Design the arm that links a micro servo to its pushrods. Height 0 is the lower end of the servo's output spline, which has 15 teeth, 3.9 mm over the tips and 3.45 mm at the roots, and is 2.6 mm long. A 1.7 mm screw, 5 mm long with a 3.0 mm pan head, goes down the middle into the spline and needs about 4 mm of thread there. A fixed boss, 2.3 mm across, stands 6.0 mm from the axis and reaches 0.3 mm. The servo's cap is at -0.2 mm.

The output swings ±45°. The pushrod, 0.8 mm wire, must move at least 12 mm in all, and 0.5 kg must be held on it with 0.055 N m. Stall torque is 0.188 N m. Users push the arm on by hand and want a fine choice of neutral angles. One per servo, 200,000 a year.

Travel asks for a hole at least 8.5 mm out, and the 0.5 kg load forbids more than 11.2 mm. The outer hole is at 10.2 mm, with others nearer in for less travel. All are 1.0 mm for the 0.8 mm wire.

The 15 teeth give 24° steps. A second long arm halves them, and two short arms, with less travel, give 6°.

The horn is moulded in acetal, which is tough and slides well on wire. Its socket is 0.03 mm tight on the spline, a push fit, in a 5.5 mm hub. The hub lifts the arms 2.5 mm, clear of the boss, and 1.0 mm of floor is left under the screw's head.

The arms are 3.1 x 1.3 mm, with 1.8 mm webs between them. Where a web ends, stall on the outer hole gives 18.4 N x 6.85 mm / 2.08 mm³ = 61 MPa. That is close to acetal's yield, so it needs a test.

The part in build123d (millimetres):

```python
"""Horn. z = 0 is the upper face, 3.8 mm above the lower end of the servo's spline.
SPLINE_Z0, SPLINE_Z1 and HORN_Z are heights above the servo's underside."""

import math
from build123d import *

PRESS = 0.03
LEAD_IN = 0.15
SPLINE_TEETH, SPLINE_D, SPLINE_ROOT_D = 15, 3.9, 3.45  # Futaba's small spline
SPLINE_Z0, SPLINE_Z1 = 24.2, 26.8
HORN_Z, ARM_T, ARM_W, WEB_R = 28.0, 1.3, 3.1, 1.8
LONG_SPAN, SHORT_SPAN = 23.6, 16.4
LONG_HOLES, SHORT_HOLES, HORN_HOLE_D = (5.2, 7.7, 10.2), (4.2, 6.7), 1.0
HUB_D = 5.5
HORN_SEAT_D, HORN_SEAT_H = 3.4, 0.2
HORN_SCREW = (1.7, 0.5, 5.0, 3.0, 1.0)
DOWN = (Align.CENTER, Align.CENTER, Align.MAX)


def polar(r, degrees):
    return r * math.cos(math.radians(degrees)), r * math.sin(math.radians(degrees))


def serration(z, play=0.0):
    """The output spline's section."""
    pitch, tip, root = 360 / SPLINE_TEETH, (SPLINE_D + play) / 2, (SPLINE_ROOT_D + play) / 2
    with BuildSketch(Plane.XY.offset(z)) as outline:
        Polygon(*(polar(r, (k + share) * pitch) for k in range(SPLINE_TEETH)
                  for r, share in ((root, -0.4), (tip, -0.12), (tip, 0.12), (root, 0.4))), align=None)
    return outline.sketch


def mouth(d, x, z, way, size=LEAD_IN):
    """The lead-in of a bore of diameter d that opens at height z toward way (1 up, -1 down)."""
    return Solid.make_cone(d / 2 + size, d / 2 - size, 2 * size, Plane((x, 0, z), z_dir=(0, 0, -way)))


with BuildPart() as horn:
    with BuildSketch() as arms:
        SlotOverall(LONG_SPAN, ARM_W)
        SlotOverall(SHORT_SPAN, ARM_W, rotation=90)
        fillet([v for v in arms.vertices() if max(abs(v.X), abs(v.Y)) < ARM_W], WEB_R)
    extrude(amount=-ARM_T)
    fillet(horn.edges().group_by(Axis.Z)[-1], 0.2)
    with Locations((0, 0, -ARM_T)):
        Cone(HUB_D / 2 - 0.04, HUB_D / 2, HORN_Z - ARM_T - SPLINE_Z0, align=DOWN)
    fillet(horn.edges().group_by(Axis.Z)[0], 0.2)
    # Splined socket, a push fit
    extrude(serration(SPLINE_Z0 - HORN_Z, -PRESS), SPLINE_Z1 - SPLINE_Z0, mode=Mode.SUBTRACT)
    add(mouth(SPLINE_D - 0.25, 0, SPLINE_Z0 - HORN_Z, -1, 0.25), mode=Mode.SUBTRACT)
    # Screw seat and pushrod holes
    CounterBoreHole(HORN_SCREW[0] / 2 + 0.05, HORN_SEAT_D / 2, HORN_SEAT_H)
    with Locations(*((side * r, 0) for r in LONG_HOLES for side in (-1, 1)), *((0, side * r) for r in SHORT_HOLES for side in (-1, 1))):
        Hole(HORN_HOLE_D / 2)

result = horn.part
```
